A ring gear is screwed to the end of a robot's wrist trunnion, and its distance from that end sets the backlash. Castings and gears vary, so the fitter needs 0.3 to 0.7 mm between them, chosen for each robot.

Datum is the trunnion's end face, 50 mm across with a 32 mm bore. The gear fits over it with a recess of 50 mm, and eight M4 screws on a 41 mm circle pull it on. A bearing's spacer ring, 29 by 32 mm, lies in the bore, chosen to stand 0.02 mm proud of the end face, and has to be pressed in by the same screws. A 25 mm hub, tapered to 23.5 mm over its last millimetre, turns freely through the middle. The joint passes 55 N m at peak, in grease. One per robot, 1,500 a year.

The gap must be filled by solid metal of a known thickness, so this is a flat ring cut from stainless shim stock. It comes in steps of 0.02 mm from 0.3 to 0.7, and 0.5 is the nominal size. A laser cuts every thickness from one drawing, where a stamping die would need its clearance matched to each.

The outside is 49.5 mm, a quarter of a millimetre clear of the gear's recess all round. The bore is 29 mm. That reaches inward over the bearing's spacer ring, so the gear screws clamp the bearing too, and still leaves at least 2 mm round the turning hub.

Eight 4.5 mm holes pass the screws, with 2 mm of metal outside them. Tumbling takes off the burrs, which would otherwise add to the thickness.

CAD program (OpenSCAD, mm):

```openscad
// J5 ring shim.

$fn = 96;

CLEARANCE = 4.5;  // M4
SHIM = 0.5;  // as drawn; the fitter picks each from 0.3 to 0.7 in steps of 0.02: first those that set a mesh, then those that nip a bearing stack by 0.02
CROSS_SHOULDER_BORE = 29;
OUTSIDE = 49.5;
BOLT_CIRCLE = 41;
SCREW_COUNT = 8;
eps = 0.01;

module bolt_circle(diameter, count, start = 0) {
    for (k = [0 : count - 1])
        rotate([0, 0, start + 360 * k / count])
            translate([diameter / 2, 0, 0])
                children();
}

module pierce(d, depth) {
    translate([0, 0, -eps])
        cylinder(d = d, h = depth + 2 * eps);
}

difference() {
    cylinder(d = OUTSIDE, h = SHIM);
    bolt_circle(BOLT_CIRCLE, SCREW_COUNT)
        pierce(CLEARANCE, SHIM);
    pierce(CROSS_SHOULDER_BORE, SHIM);
}
```
